- The user pulls this up 100 mm and pushes it down to pump air into a hand sprayer. The push is up to 150 N, and may be 30 mm off centre.
- Datum: the cover's flat top, on the pump's axis, with the handle down. The top is 90 mm long and 48 mm wide, and is the lower stop.
- The cover has a cross-shaped slot with 3.8 mm arms, 70.6 mm long fore and aft and 16.3 mm across, with a 7.8 mm round opening at its middle.
- A guide of 16.3 mm bore lies 34.5 to 52 mm down. Outside air must get past it.
- Two lever arms pass the axis 17.4 mm apart.
- The piston has a 16.2 mm socket whose floor is 164 mm down; a 2.9 x 13 screw comes up through 2.5 mm of it.
- Room above the cover: 40.5 mm.
- Wet hands, mild chemicals. Yearly need: 200,000.

The off-centre push decides the material. It bends the rod with 150 x 30 = 4500 N mm, and a 16 mm cross of 3.5 mm ribs has a section modulus of about 150 mm³, so it sees 30 MPa. PP would be near yield; PA6-GF30 is not.

The cross has even walls, slides on its rib ends in the round guide, and leaves four channels for the air. It moulds together with the loop in one tool, parted in the loop's plane.

The loop is 40 mm high with a window of about 69 x 30 mm for the fingers. Its foot covers the cover's top and lands beside the slot, since draft lifts its underside 0.45 mm toward the edges. Under the foot a 3.5 mm keel, 70 mm long and 15 mm deep, leads the legs' push into the rod and drops into the slot. The legs are hollow, with 1.9 mm walls, to avoid thick lumps. The rod's end is cored 13 mm deep for the screw.

The part in FreeCAD (millimetres):

```python
"""Pump handle."""

import FreeCAD as App
import Part
from FreeCAD import Vector
from math import radians, sin, tan

DRAFT = 1
SLOPE = tan(radians(DRAFT))
SEAM_Z = 59
WELL_Z = 20.5
ROOF_SLOPE = tan(radians(31))
POST_D = 6.6
PILOT_D = 2.35
PILOT_END_D = 2
PILOT_L = 13
COVER_H = 17.5
COVER_R = 45
FLAT_Y = 24
LOOP_H, LOOP_TOP_Y = 40, 14
LOOP_FLANK = [(COVER_R, 0), (43.2, 15), (38.7, 32)]
WINDOW_HALF, WINDOW_Z, WINDOW_TOP = 35, 2.3, 32
GROOVE_L, GROOVE_H, GROOVE_Z = 64, 3.4, 35.4
LEG_WALL, LEG_X, LEG_H = 1.9, 26, 26  # hollow legs
ROD_D, ROD_T, KEEL_HALF, KEEL_H = 16, 3.5, 35, 15  # cross-ribbed rod
STROKE = 100
SPIGOT_D = 30
PISTON_H = 18
HUB_R = 10
LAND = 2.5
RETAINER_T = 1.5
CUP_WEB = 3
HANDLE_Z = SEAM_Z + COVER_H
PISTON_Z = WELL_Z + (SPIGOT_D / 2 - HUB_R) * ROOF_SLOPE - STROKE - PISTON_H
CUP_Z = RETAINER_T + CUP_WEB
PISTON_FLOOR = CUP_Z + LAND
ROD_L = HANDLE_Z - PISTON_Z - PISTON_FLOOR

ORIGIN = Vector(0, 0, 0)
Y_AXIS = Vector(0, 1, 0)
Z_AXIS = Vector(0, 0, 1)


def peg(d, end, root):
    """A boss, d across at its end, that widens by the draft toward its root."""
    height = root - end
    return Part.makeCone(d / 2, d / 2 + height * SLOPE, height, Vector(0, 0, end))


def pilot(end, mouth):
    """The cored hole for a thread-forming screw."""
    return Part.makeCone(PILOT_D / 2, PILOT_END_D / 2, end - mouth, Vector(0, 0, mouth))


def polygon_face(points):
    return Part.Face(Part.makePolygon([*points, points[0]]))


def slab(plane, *corners, width=300):
    """An outline on a plane, extruded evenly to both sides."""
    if plane == "XZ":
        points = [Vector(u, -width / 2, v) for u, v in corners]
        return polygon_face(points).extrude(Vector(0, width, 0))
    points = [Vector(-width / 2, u, v) for u, v in corners]
    return polygon_face(points).extrude(Vector(width, 0, 0))


def both_sides(*corners):
    """An outline from its right half."""
    return [*corners, *((-u, v) for u, v in reversed(corners) if u)]


def rounded(points, radii, inset=0):
    """A closed wire with a radius at each corner, moved inward by the inset."""
    corners = []
    for before, corner, after, r in zip(
        points[-1:] + points[:-1], points, points[1:] + points[:1], radii
    ):
        a = (before - corner).normalize()
        b = (after - corner).normalize()
        half = a.getAngle(b) / 2
        axis = (a + b).normalize()
        corner = corner + axis * (inset / sin(half))
        r = r - inset
        middle = corner + axis * (r / sin(half) - r)
        corners.append((corner + a * (r / tan(half)), middle, corner + b * (r / tan(half)), r))
    edges = []
    for (start, middle, end, r), following in zip(corners, corners[1:] + corners[:1]):
        if r > 0:
            edges.append(Part.Arc(start, middle, end).toShape())
        edges.append(Part.LineSegment(end, following[0]).toShape())
    return Part.Wire(edges)


def window_outline(grow=0, y=0, inset=0):
    corners = both_sides(
        (WINDOW_HALF - 1 + grow, WINDOW_Z - grow),
        (WINDOW_HALF + 0.2 + grow, WINDOW_TOP + grow),
    )
    points = [Vector(x, y, z) for x, z in corners]
    return rounded(points, [13 + grow, 4 + grow, 4 + grow, 13 + grow], inset)


def groove_outline(y, inset=0):
    r = GROOVE_H / 2 - inset
    x = (GROOVE_L - GROOVE_H) / 2
    low, high = GROOVE_Z - r, GROOVE_Z + r
    return Part.Wire([
        Part.LineSegment(Vector(-x, y, low), Vector(x, y, low)).toShape(),
        Part.Arc(Vector(x, y, low), Vector(x + r, y, GROOVE_Z), Vector(x, y, high)).toShape(),
        Part.LineSegment(Vector(x, y, high), Vector(-x, y, high)).toShape(),
        Part.Arc(Vector(-x, y, high), Vector(-x - r, y, GROOVE_Z), Vector(-x, y, low)).toShape(),
    ])


def loop_body(inset=0):
    start, middle, end = (Vector(0, r - inset, z) for r, z in LOOP_FLANK)
    flank = Part.Arc(start, middle, end).toShape()

    # the shoulder arc leaves the flank at a tangent
    top = Vector(0, 29, LOOP_H + 0.5)
    chord = top - end
    along = Vector(chord).normalize()
    lean = flank.tangentAt(flank.LastParameter) + along
    shoulder_middle = end + lean * (chord.Length / 2 / lean.dot(along))
    shoulder = Part.Arc(end, shoulder_middle, top).toShape()

    rest = Part.makePolygon([
        top,
        Vector(0, 0, LOOP_H + 0.5),
        Vector(0, 0, -1),
        Vector(0, COVER_R - inset, -1),
        start,
    ])
    section = Part.Face(Part.Wire([flank, shoulder, *rest.Edges]))
    return section.revolve(ORIGIN, Z_AXIS, 360)


def leg_pockets():
    """The hollows in the loop's legs, open below, on both sides of a middle rib."""
    lining = Part.Face(window_outline(LEG_WALL - 0.2)).extrude(Vector(0, 30, 0))
    pockets = (
        slab("YZ", (ROD_T / 2, -1), (FLAT_Y - LEG_WALL, -1), (10, LEG_H), (ROD_T / 2 + 0.4, LEG_H))
        .common(loop_body(LEG_WALL))
        .cut(lining)
        .cut(slab("XZ", *both_sides((LEG_X, -2), (LEG_X + 0.5, LOOP_H))))
    )
    return pockets.fuse(pockets.mirror(ORIGIN, Y_AXIS))


profile = both_sides((ROD_T / 2 + 0.5, 0), (FLAT_Y, 0.45), (LOOP_TOP_Y, LOOP_H - 0.8), (0, LOOP_H))
side_profile = rounded([Vector(-50, y, z) for y, z in profile], [0, 0, 2, 30, 2, 0, 0])
handle = loop_body().common(Part.Face(side_profile).extrude(Vector(100, 0, 0)))
handle = handle.makeFillet(0.8, [
    e for e in handle.Edges
    if 1 < e.CenterOfMass.z < 30 and abs(e.CenterOfMass.y) > LOOP_TOP_Y
])

window = Part.makeLoft(
    [window_outline(y=FLAT_Y), window_outline(y=0, inset=FLAT_Y * SLOPE)], True, True
)
groove_depth = LOOP_TOP_Y + 2 - ROD_T / 2
groove = Part.makeLoft(
    [groove_outline(LOOP_TOP_Y + 2), groove_outline(ROD_T / 2, groove_depth * SLOPE)], True, True
)
for tool in (window, groove):
    handle = handle.cut(tool).cut(tool.mirror(ORIGIN, Y_AXIS))
handle = handle.cut(leg_pockets())

# the keel leads the legs' push into the rod
keel = slab("XZ", *both_sides((ROD_D / 2 - 0.5, -KEEL_H), (KEEL_HALF, -1), (KEEL_HALF, 0)), width=ROD_T)

cross_rib = both_sides((ROD_T / 2 - 0.4, -ROD_D), (ROD_T / 2, 0), (ROD_T / 2 - 0.4, ROD_D))
rod = (
    Part.makeBox(2 * ROD_D, ROD_T, ROD_L + 1, Vector(-ROD_D, -ROD_T / 2, -ROD_L))
    .fuse(polygon_face([Vector(x, y, -ROD_L) for x, y in cross_rib]).extrude(Vector(0, 0, ROD_L + 1)))
    .common(Part.makeCylinder(ROD_D / 2, ROD_L + 1, Vector(0, 0, -ROD_L)))
    .removeSplitter()
)

result = (
    handle.fuse(keel)
    .fuse(rod)
    .fuse(peg(POST_D, -ROD_L, PILOT_L + 2 - ROD_L))
    .cut(pilot(PILOT_L - ROD_L, -ROD_L))
    .removeSplitter()
)
Part.show(result)
```
